- Job: hold down a rotating steel lock ring on a robot tool changer, and give the docked tool plate its seat.
- Datum: the underside, which rests on the body's floor in a 132 mm recess, 2.5 mm deep.
- The ring lies on the body's face. It is 5.8 mm thick with a 132.1 mm bore, whose upper edge has a 1.5 mm chamfer, and needs 0.2 mm of play both ways.
- The tool plate's seat begins at 61 mm radius and lies 13.5 mm above the datum; its recess is 140.6 mm wide.
- Twelve floating air spigots at 43.3 mm radius: shank 16.85 mm, foot 20 × 3 mm.
- At 54.5 mm radius, midway between the spigots, eleven M6 screws rise 9.5 mm from below. In the twelfth place a 6 mm dowel rises 5.5 mm, and a 4 mm key pin comes down 7.2 mm from the seat.
- The ring lifts against it with about 90 N per mm of edge at the worst place.
- Cable passage of at least 40 mm. Yearly need: 600.

The shape is a turned ring with a lip, so it is turned from a 6061-T6 slug, then drilled and tapped, and hard anodised because the steel ring rubs on it.

The pilot is 131.9 mm and 8.5 mm high, which gives the ring its 0.2 mm both ways. The lip is 140 mm across and 5 mm thick. With 90 N/mm acting up to 3.55 mm from the pilot, its root sees 90 × 3.55 / 4.17 = 77 MPa, and a 1.5 mm radius eases the corner.

The spigot holes are 17.3 mm and the seats for the feet 20.4 mm, so each spigot floats by 0.2 mm to either side. The seats are 3.1 mm deep, 0.1 mm more than the foot, so the collar bears on the body and never on the plastic. Neighbouring seats keep 2.0 mm of wall above their chamfered mouths.

The hole without a screw is 6.02 mm right through: the dowel enters from below and the key pin from above. A hard coat 0.03 mm thick would narrow it to 5.99 mm, and the dowel, 6 m6, measures 6.004 to 6.012 mm and would not enter. So this hole is plugged in the anodising bath, and stays at 6.02 mm.

The part in CadQuery (millimetres):

```python
"""Collar. Carries the ring on its pilot, holds it by its lip, and seats the tool on its top; its underside lies on z = 0."""

import math
import cadquery as cq

M6_D = 6
EDGE = 0.5  # chamfer on turned edges
MOUTH = 0.4  # chamfer on holes
BORE_D = 50
LINES, LINE_R = 12, 43.3
RING_T = 5.8
RING_PLAY = 0.2  # between ring and body; locking pulls the ring against the lip, so the tool has none of it
COLLAR_D, COLLAR_LIP, COLLAR_EDGE = 140, 5, 1.8
LIP_ROOT = 1.5
PILOT_SEAT_D, PILOT_DEPTH = 132, 2.5
PILOT_D = PILOT_SEAT_D - 0.1
PILOT_H = PILOT_DEPTH + RING_T + RING_PLAY
COLLAR_T = PILOT_H + COLLAR_LIP
COLLAR_HOLE_R = 54.5
KEY_ANGLE = 165  # the one hole without a screw, so that the tool docks one way only
COLLAR_SCREW_ANGLES = [(KEY_ANGLE + k * 360 / LINES) % 360 for k in range(1, LINES)]
COLLAR_DOWEL_D = 6
KEY_HOLE_D = COLLAR_DOWEL_D + 0.02  # plugged in the anodising bath, since a hard coat would keep the dowel out
SPIGOT_HOLE_D = 17.3  # the spigots float in the collar, so that all twelve find their sockets
FOOT_D = 20
FOOT_T = 3
FOOT_SEAT_D, FOOT_SEAT_DEPTH = FOOT_D + 0.4, FOOT_T + 0.1  # the collar bears on the body, never on the feet


def polar(r, angle):
    return r * math.cos(math.radians(angle)), r * math.sin(math.radians(angle))


def above(z):
    return cq.Workplane("XY", origin=(0, 0, z))


def below(z):
    """The level z, for features that enter from the underside; angles run clockwise about Z here."""
    return cq.Workplane(cq.Plane(origin=(0, 0, z), xDir=(1, 0, 0), normal=(0, 0, -1)))


lip, pilot, bore = COLLAR_D / 2, PILOT_D / 2, BORE_D / 2
collar = (
    cq.Workplane("XZ")
    .polyline([
        (bore + EDGE, 0), (pilot - EDGE, 0), (pilot, EDGE), (pilot, PILOT_H), (lip - EDGE, PILOT_H), (lip, PILOT_H + EDGE),
        (lip, COLLAR_T - COLLAR_EDGE), (lip - COLLAR_EDGE, COLLAR_T), (bore + COLLAR_EDGE, COLLAR_T),
        (bore, COLLAR_T - COLLAR_EDGE), (bore, EDGE)])
    .close()
    .revolve(360, (0, 0, 0), (0, 1, 0))
    .edges("%CIRCLE")
    .filter(lambda e: abs(e.radius() - pilot) < 0.01 and abs(e.Center().z - PILOT_H) < 0.01)
    .fillet(LIP_ROOT)
)
collar = (
    collar.copyWorkplane(below(0))
    .polarArray(LINE_R, 0, 360, LINES)
    .cskHole(FOOT_SEAT_D, FOOT_SEAT_D + 2 * MOUTH, 90, FOOT_SEAT_DEPTH)
)
collar = (
    collar.copyWorkplane(below(FOOT_SEAT_DEPTH))
    .polarArray(LINE_R, 0, 360, LINES)
    .cskHole(SPIGOT_HOLE_D, SPIGOT_HOLE_D + 2 * MOUTH, 90, COLLAR_T)
)
for level, turn in ((below(0), -1), (above(COLLAR_T), 1)):
    collar = (
        collar.copyWorkplane(level)
        .pushPoints([polar(COLLAR_HOLE_R, turn * a) for a in COLLAR_SCREW_ANGLES])
        .cskHole(M6_D, M6_D + 2 * MOUTH, 90, COLLAR_T)
    )
    # The collar's dowel enters this hole from below, and the tool's key pin from above
    collar = (
        collar.copyWorkplane(level)
        .pushPoints([polar(COLLAR_HOLE_R, turn * KEY_ANGLE)])
        .cskHole(KEY_HOLE_D, KEY_HOLE_D + 2 * MOUTH, 90, COLLAR_T)
    )

result = collar
```
